We need the seal between the floor of a suction robot's base and the duct that is screwed on top of it. The duct runs at 3,000 Pa below the room's pressure and carries damp air.

Datum: the robot's centre, x along the body. The faces to be sealed are parallel and end up 1.0 mm apart.
- At x = ±69 the base has round openings of 37 mm radius. The duct covers each with a flat floor of 42 mm radius.
- Between them the duct stands on walls 2 mm thick, with outer faces at y = ±25.
- Round the centre, that wall widens to an outer radius of 39.35 mm, cut flat at y = ±34.65.

The screws that pull the duct down stand 14 mm from the centres of the two openings. Assembly is by hand, with the base lying flat. 50,000 a year.

The seal has to fill a 1.0 mm gap along a closed path, with little force from a few screws. Soft closed-cell foam does that and takes up no water. I make it 1.5 mm thick, so it is squeezed by 0.5 mm, a third of its thickness.

It is one flat piece, 222 x 84 mm, cut on a steel-rule die. One piece has no joints that could leak. Self-adhesive foam stays on the base while the duct is lowered.

The outline follows the duct's edge. Round the openings the band runs from 37.5 to 42 mm radius. Along the straight walls it lies from 22 to 26.5 mm off the centreline, and round the middle from 36 to 39.6 mm radius. The 2 mm walls thus land wholly on foam, with at least 1 mm to spare on the suction side. All the screws lie inside the band, so it needs no holes.

CAD program (build123d, mm):

```python
"""Duct gasket."""

from build123d import *

DISC_X = 69  # each round opening's centre from the robot's centre
WALL = 2
WELL_R = 37
GASKET_T = 1.5
DECK_R = 42
DUCT_HALF = 25
FAN_R = 39.2
FAN_FLAT = 34.5
CUT = Mode.SUBTRACT


def flatted(d, flats, turn=0):
    """A circle with two flats."""
    with BuildSketch() as sketch:
        with Locations(Rot(0, 0, turn + 90)):
            Circle(d / 2)
            Rectangle(flats, 2 * d, mode=Mode.INTERSECT)
    return sketch.sketch


def fan_outline(less=0.0):
    """The round middle with its two flats, drawn in all round by less."""
    with BuildSketch() as sketch:
        add(flatted(2 * (FAN_R - less), 2 * (FAN_FLAT - less)))
        fillet(sketch.vertices(), 12 - less)
    return sketch.sketch


def duct_outline(well_r, fan_less, half):
    with BuildSketch() as sketch:
        with GridLocations(2 * DISC_X, 0, 2, 1):
            Circle(well_r)
        add(fan_outline(fan_less))
        Rectangle(2 * DISC_X, 2 * half)
    return sketch.sketch


with BuildPart() as part:
    with BuildSketch():
        add(duct_outline(DECK_R, -0.4, DUCT_HALF + 1.5))
        add(duct_outline(WELL_R + 0.5, WALL + 1.2, DUCT_HALF - WALL - 1), mode=CUT)
    extrude(amount=GASKET_T)

result = part.part
```
